The drive wheels of our robot vacuum cleaner need a tyre, two to a machine and 100,000 a year. The wheel's axle stands 32.5 mm above the floor. The hub is ABS, 16 mm wide and 56 mm across at its middle, and falls away by 1 degree to both edges. Eight ribs across its rim, 2.4 mm wide, stand 1.2 mm proud. The arch over the wheel has a radius of 34.5 mm, and the gear case runs 1 mm beside the hub's outer edge. Each wheel carries up to 14 N and gives 0.3 N m at its peak, enough to climb a rug edge 5 mm thick. Floors are tile, wood and short rugs, with dust and hair on them. It must not come off the hub or mark the floor.

Grip on smooth floors and bite on a rug edge ask for a soft, tough tread. I mould TPU straight onto the hub, which stands in the mould as an insert. TPU bonds to ABS, and the eight ribs key it: 0.3 N m at 28 mm is 11 N, little more than 1 N for each. The hub is highest in the middle, which also helps to hold the tyre sideways.

The outside is Ø65, as the axle's height demands, and 2 mm clear of the arch. The tyre is 16 mm wide like the hub, so it keeps its gap to the gear case.

There are two rows of 20 blocks, 1.4 mm high, with sloping flanks. One row is turned by half a pitch, so when one has a gap on the floor the other has a block there, and the wheel rolls evenly. Under the gaps 3.1 mm of TPU remains, and 1.9 mm over the ribs. The mould parts between the rows.

The part in CadQuery (millimetres):

```python
"""Tyre. Two rows of staggered tread blocks."""

import math
import cadquery as cq

DRAFT, TALL_DRAFT = 1, 0.6  # degrees
WHEEL_D = 65
WHEEL_W = 16
RIM_D = 56
TREADS = 20


def polar(r, angle):
    return r * math.cos(math.radians(angle)), r * math.sin(math.radians(angle))


pitch, r, half_w = 360 / TREADS, WHEEL_D / 2, WHEEL_W / 2
rim_in = half_w * math.tan(math.radians(DRAFT))
tread_in = half_w * math.tan(math.radians(TALL_DRAFT))

# One row: a ring that narrows, inside and outside, away from the wheel's middle at z = 0
row = (
    cq.Workplane("XZ")
    .polyline([(RIM_D / 2, 0), (r, 0), (r - tread_in, half_w), (RIM_D / 2 - rim_in, half_w)])
    .close()
    .revolve(360, (0, 0), (0, 1))
)

# The ribs that key the tyre
ribs = (
    cq.Workplane("XY")
    .polarArray(RIM_D / 2, 0, 360, 8)
    .rect(2.4, 2.4)
    .extrude(half_w, taper=DRAFT)
)
row = row.cut(ribs)

# The gap between two tread blocks, widest at the tyre's side; its flanks run on past the tread
x0, y0 = polar(r - 1.4, 0.14 * pitch)
x1, y1 = polar(r, 0.2 * pitch)
x2, y2 = 2 * x1 - x0, 2 * y1 - y0
gap = (
    cq.Workplane(cq.Plane((0, 0, half_w), (1, 0, 0), (0, 0, -1)))
    .polyline([(x0, -y0), (x2, -y2), (x2, y2), (x0, y0)])
    .close()
    .offset2D(tread_in, "intersection")
    .extrude(half_w, taper=TALL_DRAFT)
)
for k in range(TREADS):
    row = row.cut(gap.rotate((0, 0, 0), (0, 0, 1), k * pitch))

# A turn of 45 keeps the ribs in line and staggers the treads by half a pitch
result = row.rotate((0, 0, 0), (0, 0, 1), 45).union(row.mirror("XY"))
```
